The forearm of a welding robot starts at the elbow's output and leaves it sideways. This part makes the turn and carries the wires inside.

Datum: the centre of the elbow's output face, with x toward the wrist and z into the elbow. Angles run from x, counterclockwise seen from the elbow.
- Elbow: Ø117 outside. Its flange has a Ø59.92 hub 8 mm long and eight M4 screws on Ø96, from 37° every 45°, reaching 8 mm in
- Locating pins: two Ø5 on Ø80, at 14.5° and 149.5°, 6.5 mm long
- A lip seal runs on the face at Ø112
- Zero mark: the elbow's rim has a Ø2 notch, 4 mm long. One like it at 0° on this part meets it when the arm is straight
- Forearm tube: starts at x = 86, its axis 60 mm from the face; Ø87 outside, Ø79 bore for 45 mm. This joint may be permanent
- Four wires and their plug, 16 × 6 mm, pass through
- 204 N m of bending, about 90 N m of twist in the tube
- Splashes and spatter
- 500 a year

A hollow that turns a corner can't be bored, and 500 a year don't call for a steel die. So the bend is sand cast in A356 round one core, and then heat treated and milled at both ends.

The skin blends from Ø117 to Ø87. The wall is 5 mm at the elbow and thickens toward the tube. A 13 mm plate closes the elbow end. It takes M4 holes 11 mm deep, so the screws hold in 8 mm, two diameters, and a Ø60 bore for hub and plug.

At the other end a Ø78.9 spigot reaches 44 mm into the tube, with 0.05 mm all round for epoxy. Its Ø68 bore leaves 5.45 mm of wall. At 204 N m that gives 204,000 / 21,600 = 9.4 MPa before the pin holes. Two Ø6 cross pins, 22 mm in, fix the angle and back up the bond.

The part in build123d (millimetres):

```python
"""Forearm bend."""

import math
from types import SimpleNamespace
from build123d import *

FOREARM_OFFSET = 45
ELBOW_BEND = 104.5
JOINT_SIZES = dict(
    name=("Large", "Elbow", "Wrist"),
    barrel=(152, 117, 88),
    length=(182, 142, 110),
    branch_z=(94, 79, 62),
    branch_x=(90, 66, 52),
    blend=(8, 5, 8),
    cap_t=(3, 2.5, 2.5),
    mark_angles=((0, 180), (180,), (180,)),
    pry_angle=(180, 180, 270),
    # Housing's inside
    cap_play=(0.6, 0.5, 0.4),
    wall=(5.5, 5, 4),
    mouth_wall=(5.5, 5, 5),
    bulkhead=(16, 10, 8),
    plate=(18, 11, 11),
    cord=(2, 1.5, 1.5),
    # Output flange, and the screws and dowels that hold the next link on it
    flange=(139, 105, 76),
    flange_t=(8, 6, 4),
    flange_hub=(66, 60, 42),
    flange_hub_h=(8, 8, 5),
    link_screw=((6, 20), (4, 14), (3, 10)),
    link_hole=(15.5, 11, 9),
    dowel_circle=(112, 80, 54),
    dowel=((6, 16), (5, 12), (3, 10)),
    shank=(5, 4, 2.5),  # of the diamond pins
    # Strain-wave gear and crossed roller bearing: one unit at elbow and wrists, a gear set and a larger bearing of its own on axes 1 and 2
    own_bearing=(True, False, False),
    gear_size=(40, 25, 17),
    ratio=(120, 100, 120),
    hub=(100, 64, 47),
    gear_body=(112, 86, 62),
    gear_flange=(135, 105, 78),
    gear_pilot=(106, 70, 50),
    main_bearing_w=(18, 18, 14),
    shoulder=(54, 42, 32),
    gear_flange_t=(14, 9, 6),
    gear_pilot_h=(4, 3, 3),
    cup=(101, 63.5, 43),
    cup_boss=(64, 40, 27),
    cup_boss_t=(6, 5, 3),
    gear_circle=(126, 96, 70),
    gear_screw=((6, 50), (5, 25), (4, 20)),
    gear_seal=(110, 77, 55),
    output_circle=(50, 42, 27),
    output_screws=(8, 8, 6),
    output_screw=((8, 40), (8, 20), (5, 14)),
    head_seat=(None, 4, 2),
    # Hollow output shaft
    quill=(22, 15, 12),
    quill_bore=(18, 12, 9),
    collar=(32, 24, 16),
    collar_h=(3, 3, 2),
    # Motor, its shaft and its bearings
    can=(114, 86, 62),
    can_flange=(139, 105, 78),
    can_flange_t=(9, 8, 7),
    nose=(54, 39, 31),
    stator=(98, 74, 50),
    stator_bore=(66, 51, 35),
    stack=(37, 30, 15),
    overhang=(5, 3, 0),  # of the stack, beyond the rotor's hub and round the front bearing's nose
    end_turn=(5, 4, 3),
    rotor_bore=(38, 28, 22),
    shaft_bore=(26, 19, 14),
    cam_seat=(30, 23, 17),
    lip_seal=((32, 42, 4), (24, 32, 4), (18, 24, 3)),
    bearing=((35, 47, 7), (25, 32, 4), (20, 27, 4)),
    bearing_name=("6807", "6705", "6704"),
    rear_flange_t=(3, 2, 2),
    snap_ring=((34, 38.5, 1.5), (24, 27, 1.2), (19.2, 21.6, 1.2)),
    tail_seal=((28, 4), (21, 3), (16, 3)),
    # Brake, encoders and board
    brake=(76, 56, 40),
    brake_h=(18, 12, 10),
    brake_seat=(33, 24, 19),
    ring=(44, 33, 26),
    ring_seat=(32, 23, 18),
    ring_h=(3.5, 3.5, 2.5),
    output_ring=(40, 28, 24),
    output_ring_h=(5, 5, 4),
    ring_screw=((3, 8), (3, 6), (2.5, 6)),
    small_screw=(4, 3, 3),
    motor_screw_l=(14, 12, 10),
    block_screw_l=(20, 16, None),
    stud=((14, 8), (10, 6), (10, 6)),
    cap_screw_l=(10, 8, 8),
    long_pillar=(22, 16, 13),
    pillar=(10, 9, 8),
    top_pillar=(12, 8, 7),
    pillar_nose=(6, 4.5, 4.5),
    board=(128, 100, 76),
    board_pin=((3, 36), (3, 30), (3, 26)),
    # Wiring; a terminal block is long, deep and high, and has its pitch and the height of its mouths
    wire=(3, 3, 2),
    shaft_wire=(3, 2, 2),
    harness_x=(62, 50, 37),
    branch_amps=(30, 30, 15),
    shaft_amps=(30, 15, 15),
    lead=(3, 2.4, 1.8),
    lead_slot=(12, 10, 8),
    lead_x=(66.5, 50.5, 37),
    small_lead_r=(42, 31.5, 23),
    bridge_r=(42, 31.5, 23.3),
    terminal=((19, 12.5, 21.5), (15.2, 9.5, 15), (11.4, 7.3, 8.5)),
    terminal_mouths=((6.35, 5.5), (5.08, 4.5), (3.81, 3)),
    # Ratings; a motor's amperes are the crest of its phase current
    motor_nm=(3.9, 1.9, 0.44),
    motor_amps=(29, 18, 5),
    peak_amps=(44, 27, 9),
    terminal_amps=(32, 24, 13.5),
    brake_nm=(4, 2, 0.6),
    rated=(330, 140, 39),
    peak=(500, 204, 70),
    speed=(120, 180, 180),
    gear_grams=(1700, 1500, 640),
    stator_grams=(930, 410, 95),
    rotor_grams=(370, 230, 60),
    brake_grams=(530, 230, 100),
)
FOIL_T = 0.5
BOARD_T = 1.6
CABLE_PLATE_T = 1
BRAKE_FLANGE_T = 2
WAVE_T = 1
BOND = 0.1
BRANCH_STEP = 1
CAST_R = 3
LEAD_IN = 0.5
NOSE_ROOM = 1
GEAR_SCREWS, DOWEL_ANGLES, WAY_PLAY = 8, (0, 135), 0.6
ELBOW_CLOCK = ELBOW_BEND % 45
PILLAR_ANGLES = (90, 225, 315)
MOTOR_SCREW_ANGLES = (0, 120)
BLOCK_SCREW_ANGLES = (255, 285)
INDEX_MARK = (2, 4)
SENSOR = (5, 5, 1.5)
AIR_GAP = 0.5
POST_ANGLES = {"branch": 30, "shaft": 60}
BUS_PLUGS = {30: (22, 26, 8.5), 15: (16, 18, 6)}
HEAD = {3: 5.5, 4: 7, 5: 8.5, 6: 10, 8: 13, 10: 16}
COUNTERSUNK = 2.24


def stacked(column):
    """One size of joint, with the heights at which its parts stand."""
    s = SimpleNamespace(**{key: values[column] for key, values in JOINT_SIZES.items()})
    s.bore, s.mouth, s.branch = s.barrel - 2 * s.wall, s.barrel - 2 * s.mouth_wall, s.barrel - BRANCH_STEP
    s.rim = s.length - FOIL_T - s.cap_t
    s.cap_seat = s.bore + 1
    s.cap_spigot = s.cap_seat - s.cap_play
    s.cup_z = s.flange_t + s.main_bearing_w
    s.boss_top = s.cup_z + s.cup_boss_t
    s.under = s.shoulder - s.bulkhead
    s.dowel_in = s.dowel[1] - s.flange_t + 0.5
    s.dowel_hole = s.dowel_in + 1
    s.way = HEAD[s.link_screw[0]] + WAY_PLAY
    s.counterbore = HEAD[s.output_screw[0]] + 0.5
    s.tail = s.quill - 0.5
    s.seal_circle = s.barrel - s.mouth_wall
    s.gear_face = s.shoulder + s.gear_flange_t
    s.gear_top = s.gear_face + s.gear_pilot_h
    s.seal_z = s.gear_top + 0.5
    s.washer_z = s.seal_z + s.lip_seal[2] + 1
    s.front_z = s.washer_z + WAVE_T
    s.floor = s.front_z + s.bearing[2]
    s.rotor_hub_z = s.floor + NOSE_ROOM
    s.stack_z = s.rotor_hub_z - s.overhang
    s.well_z = s.stack_z - s.end_turn - 1
    s.stack_top = s.stack_z + s.stack
    s.lead_z = s.stack_top + (s.end_turn + 1) / 2
    s.can_top = s.stack_top + s.end_turn + 2
    s.brake_z = s.can_top + s.rear_flange_t
    s.rear_z = s.brake_z - s.bearing[2]
    s.pillar_z = s.brake_z + BRAKE_FLANGE_T
    s.brake_hub_z = s.pillar_z + 1
    s.board_z = s.pillar_z + s.long_pillar
    s.board_top = s.board_z + BOARD_T
    s.shaft_top = s.board_z - SENSOR[2] - AIR_GAP
    s.ring_z = s.shaft_top - s.ring_h
    s.tail_seal_z = s.shaft_top - s.tail_seal[1] - 0.5
    s.output_ring_z = s.board_top + SENSOR[2] + AIR_GAP
    s.quill_top = s.output_ring_z + s.output_ring_h
    s.post = s.long_pillar + 2
    s.lug_z = s.pillar_z + s.post
    s.cable_plate_z = s.board_top + s.pillar
    s.cap_boss_z = s.cable_plate_z + CABLE_PLATE_T + s.top_pillar
    s.nose_h = s.length - FOIL_T - (COUNTERSUNK * s.small_screw - s.pillar_nose) / 2 - s.cap_boss_z
    s.pillar_circle = (s.can + s.stator) / 2
    s.plugs = {"branch": BUS_PLUGS[s.branch_amps], "shaft": BUS_PLUGS[s.shaft_amps]}
    s.plug_r = s.output_ring / 2 + 1
    s.release_r = s.brake / 2 - 3
    s.can_hole_angles = sorted((*PILLAR_ANGLES, *MOTOR_SCREW_ANGLES, *POST_ANGLES.values(), *(BLOCK_SCREW_ANGLES if s.block_screw_l else ())))
    s.lead_pitch = s.lead + 0.2
    return s


LARGE, ELBOW, WRIST = SIZES = [stacked(column) for column in range(3)]
FOREARM_D, BEND_X, BEND_SECTIONS = 87, 86, 10
BEND_Z = LARGE.branch_x + LARGE.branch_z - ELBOW.branch_z - FOREARM_OFFSET
FOREARM_SEAT = 79
BEND_WALL, BEND_PLATE, BEND_BORE, BEND_SPIGOT = 5, 13, 68, 44
BEND_PIN = (6, 10)
BEND_PIN_Z = 22
BEND_PIN_ANGLES = (315, 45)
UP = (Align.CENTER, Align.CENTER, Align.MIN)
DOWN = (Align.CENTER, Align.CENTER, Align.MAX)


def chamfered(profile):
    """The corners (diameter, z) of a turned profile; a third number chamfers that corner."""
    out = []
    for before, here, after in zip(profile[-1:] + profile[:-1], profile, profile[1:] + profile[:1]):
        if len(here) == 2:
            out.append(here)
            continue
        for other in (before, after):
            share = here[2] / math.hypot((other[0] - here[0]) / 2, other[1] - here[1])
            out.append((here[0] + (other[0] - here[0]) * share, here[1] + (other[1] - here[1]) * share))
    return out


def half_section(profile, radii=()):
    """A profile as a sketch to revolve about Z; radii: (number of the corner, radius)."""
    corners = [(d / 2, z) for d, z in chamfered(profile)]
    with BuildSketch() as sketch:
        Polygon(*corners, align=None)
        for number, radius in radii:
            fillet(sketch.vertices().sort_by_distance((*corners[number], 0))[0], radius)
    return Plane.XZ * sketch.sketch


def polar(radius, angle, z=0):
    return Vector(radius * math.cos(math.radians(angle)), radius * math.sin(math.radians(angle)), z)


def around(circle, angles, z=0):
    """Places on a bolt circle."""
    return [Pos(polar(circle / 2, angle, z)) for angle in angles]


def spaced(count, first=0):
    return [first + 360 * k / count for k in range(count)]


def radial(radius, angle, z):
    """A place on a round wall, its z pointing outward and its x along the wall's axis."""
    return Plane(polar(radius, angle, z), x_dir=(0, 0, 1), z_dir=polar(1, angle)).location


def pin_pair(circle, angles, z):
    """Two places on a circle, their x square to the line between them."""
    return [place * Rot(0, 0, sum(angles) / 2) for place in around(circle, angles, z)]


def dowel_places(s, z=0):
    """A dowel and a diamond pin between flange and link; they fit one way only."""
    return pin_pair(s.dowel_circle, DOWEL_ANGLES, z)


def link_places(s, z=0):
    """The link screws, and their ways: straight holes between the gear screws, which lead up past gear, motor and board to the cap."""
    return around(s.gear_circle, spaced(GEAR_SCREWS, 180 / GEAR_SCREWS), z)


def output_seat(s, clock, depth, holes):
    """What a link gives up below z = 0 to take a joint's flange: the bore for its hub, which the harness's plug passes too, tapped holes and dowel holes."""
    with BuildPart() as seat:
        revolve(half_section([(0, 1), (s.flange_hub + 2 * LEAD_IN + 2, 1), (s.flange_hub, -LEAD_IN), (s.flange_hub, -depth), (0, -depth)]), Axis.Z)
        with Locations(*clocked(clock, link_places(s))):
            Cylinder(s.link_screw[0] / 2, holes, align=DOWN)
        with Locations(*clocked(clock, dowel_places(s))):
            Cylinder(s.dowel[0] / 2, s.dowel_hole, align=DOWN)
    return seat.part


def clocked(angle, places):
    return [Rot(0, 0, angle) * place for place in places]


def turned(profile):
    with BuildPart() as part:
        revolve(half_section(profile), Axis.Z)
    return part.part


def bend_body(wall=0.0, end_wall=0.0):
    """The reducing bend, from the elbow's output face (z = 0) to the tube (x = BEND_X), lofted through ellipses."""
    big, small, sections = ELBOW.barrel / 2, FOREARM_D / 2, []
    for k in range(BEND_SECTIONS + 1):
        share = k / BEND_SECTIONS
        along, down = 1 - math.cos(share * math.pi / 2), math.sin(share * math.pi / 2)
        inner = Vector(big + (BEND_X - big) * along, 0, -(BEND_Z - small) * down)
        outer = Vector(-big + (BEND_X + big) * along, 0, -(BEND_Z + small) * down)
        ease = share * share * (3 - 2 * share)
        thick, across = wall + (end_wall - wall) * ease**3, (inner - outer).normalized()
        plane = Plane((inner + outer) / 2, x_dir=across, z_dir=across.cross(Vector(0, -1, 0)))
        half, high = (inner - outer).length / 2 - thick, big + (small - big) * ease - thick
        points = [plane.from_local_coords((half * math.cos(math.radians(a)), high * math.sin(math.radians(a)))) for a in range(0, 361, 15)]
        ways = [way * math.radians(15) for way in (plane.y_dir * high, -plane.x_dir * half, -plane.y_dir * high, plane.x_dir * half, plane.y_dir * high)]
        sections.append(Wire([Edge.make_spline(points[6 * q:6 * q + 7], ways[q:q + 2], parameters=list(range(7)), scale=False) for q in range(4)]))
    return Solid.make_loft(sections)


def bend_room(beyond=1.0):
    """The cored inside."""
    with BuildPart() as room:
        add(bend_body(BEND_WALL, (FOREARM_D - BEND_BORE) / 2 - 0.5))
        split(bisect_by=Plane.XY.offset(-BEND_PLATE), keep=Keep.BOTTOM)
        fillet(room.faces().sort_by(Axis.Z)[-1].edges(), CAST_R)
        with Locations(tube_face()):
            Cylinder(BEND_BORE / 2, BEND_SPIGOT + 1 + beyond, align=UP)
    return room.part


def tube_face():
    return Pos(BEND_X, 0, -BEND_Z) * Rot(0, 90, 0)


def bend_pin_places(d):
    """Cross pins that clock and lock the bonded tube, at a diameter d, on the forearm's far side."""
    return [radial(d / 2, angle, BEND_PIN_Z) for angle in BEND_PIN_ANGLES]


with BuildPart() as part:
    add(bend_body())
    # Spigot for the tube
    add(tube_face() * turned([(0, 0), (FOREARM_SEAT - BOND, 0), (FOREARM_SEAT - BOND, BEND_SPIGOT, 1), (0, BEND_SPIGOT)]))
    add(bend_room(), mode=Mode.SUBTRACT)
    with Locations(*(tube_face() * place for place in bend_pin_places(FOREARM_SEAT))):
        Cylinder(BEND_PIN[0] / 2, 10, align=DOWN, mode=Mode.SUBTRACT)
    add(output_seat(ELBOW, ELBOW_CLOCK, BEND_PLATE + 1, ELBOW.link_hole), mode=Mode.SUBTRACT)
    with Locations(*around(ELBOW.barrel + 1, [0])):
        Cylinder(INDEX_MARK[0] / 2, INDEX_MARK[1], align=DOWN, mode=Mode.SUBTRACT)

result = part.part
```
